A small servo reads its position from a carbon strip and a silver strip printed on its circuit board, and this contact joins the two electrically as it travels 9.1 mm with the slider above them. The slider's underside is 4.2 x 2.5 mm and 0.9 mm above the board; the strips are 0.05 mm thick, 1.1 mm wide, 10.6 mm long and 1.6 mm apart between centres, and their middle lies 1.66 mm behind the slider's at mid-stroke, with 0.6 mm of overrun to allow at each end. From the slider's middle, a peg 1.2 mm across the travel and 0.3 mm along it stands 1.7 mm forward, to be headed over the contact, and a keel 1.8 mm long and 0.4 mm wide stands at the middle. Each strip wants about 0.05 N, in air that may be damp, and 100,000 contacts are needed a year.

A contact this light needs long, soft springs and a surface that doesn't tarnish. I stamp it from 0.08 mm phosphor bronze in a progressive die and plate it with hard gold over nickel.

Two fingers run on each strip, so one can lift over a speck without losing the signal. Each is 0.2 mm wide and about 3.07 mm long. They slope at 15 degrees when fitted and stand 5 degrees lower when free, a deflection of 0.27 mm. That gives 3 × 110,000 × 8.5e-6 × 0.27 / 3.07³ = 0.026 N each, or 0.05 N a strip. The pair is 0.5 mm wide, which leaves 0.3 mm of strip on either side.

The ends curve up by 30 degrees, so they slide both ways, and they touch 1.66 mm behind the middle, which keeps them on the strips even in an overrun.

Between the pairs lies a flat tongue, 0.9 mm wide, slotted for the keel. With the peg's slot in the root, it keeps the contact straight; both slots have 0.05 mm of play.

CAD program (CadQuery, mm):

```python
"""Wiper. Four sprung fingers, two on each strip, beside a flat tongue; z = 0 is the slider's underside."""

from math import cos, radians, sin
import cadquery as cq

STRIP_PITCH = 1.6
STRIP_T = 0.05  # ink and the land under it as one layer
SLIDER_L = 4.2
SLIDER_GAP = 0.9
KEEL_L = 1.8
KEEL_W = 0.4
PEG_X, PEG_W, PEG_T, PEG_PLAY = -1.7, 1.2, 0.3, 0.05  # the flat peg holds the wiper, and the keel in its tongue keeps it straight
WIPER_T, WIPER_X0, WIPER_KNEE, TONGUE_X1 = 0.08, -2.1, -1.3, 1.2
FINGER_W, SLIT_W, FINGER_ANGLE = 0.2, 0.1, 15
BEND_R, TOE_ANGLE, TOE_L = 0.3, 30, 0.2
FINGER_L = (SLIDER_GAP - STRIP_T - WIPER_T - (2 * BEND_R + WIPER_T) * (1 - cos(radians(FINGER_ANGLE)))) / sin(radians(FINGER_ANGLE))
PAIR_W = 2 * FINGER_W + SLIT_W
WIPER_W, TONGUE_W = STRIP_PITCH + PAIR_W, STRIP_PITCH - PAIR_W - 2 * SLIT_W
SLITS = [side * y for side in (-1, 1) for y in (STRIP_PITCH / 2, (TONGUE_W + SLIT_W) / 2)]


def finger_points(depth):
    """Knee end, heel start, heel end and toe tip, at a depth into the sheet from its upper face."""
    a, t = radians(FINGER_ANGLE), radians(TOE_ANGLE)
    knee_r, heel_r = BEND_R + WIPER_T - depth, BEND_R + depth
    knee = (WIPER_KNEE + knee_r * sin(a), -BEND_R - WIPER_T + knee_r * cos(a))
    finger = (knee[0] + FINGER_L * cos(a), knee[1] - FINGER_L * sin(a))
    heel = (finger[0] + heel_r * (sin(a) + sin(t)), finger[1] + heel_r * (cos(a) - cos(t)))
    toe = (heel[0] + TOE_L * cos(t), heel[1] + TOE_L * sin(t))
    return knee, finger, heel, toe


knee, finger, heel, toe = finger_points(0)
under_knee, under_finger, under_heel, under_toe = finger_points(WIPER_T)

wiper = (
    cq.Workplane("XZ")
    .moveTo(WIPER_X0, 0)
    .lineTo(WIPER_KNEE, 0)
    .tangentArcPoint(knee, relative=False)
    .lineTo(*finger)
    .tangentArcPoint(heel, relative=False)
    .lineTo(*toe)
    .lineTo(*under_toe)
    .lineTo(*under_heel)
    .tangentArcPoint(under_finger, relative=False)
    .lineTo(*under_knee)
    .tangentArcPoint((WIPER_KNEE, -WIPER_T), relative=False)
    .lineTo(WIPER_X0, -WIPER_T)
    .close()
    .extrude(WIPER_W / 2, both=True)
)

wiper = (
    wiper.copyWorkplane(cq.Workplane("XY"))
    .pushPoints([(WIPER_KNEE, 0)])
    .rect(SLIDER_L, TONGUE_W + SLIT_W, centered=(False, True))
    .cutBlind(-SLIDER_GAP)
    .pushPoints([(WIPER_KNEE, 0)])
    .rect(TONGUE_X1 - WIPER_KNEE, TONGUE_W + SLIT_W, centered=(False, True))
    .extrude(-WIPER_T)
    .pushPoints([(WIPER_KNEE - SLIT_W + SLIDER_L / 2, y) for y in SLITS])
    .slot2D(SLIDER_L, SLIT_W)
    .cutBlind(-SLIDER_GAP)
    .pushPoints([(PEG_X, 0)])
    .slot2D(PEG_W + PEG_PLAY, PEG_T + PEG_PLAY, 90)
    .cutBlind(-SLIDER_GAP)
    .pushPoints([(0, 0)])
    .slot2D(KEEL_L + PEG_PLAY, KEEL_W + PEG_PLAY)
    .cutBlind(-SLIDER_GAP)
)

result = wiper
```
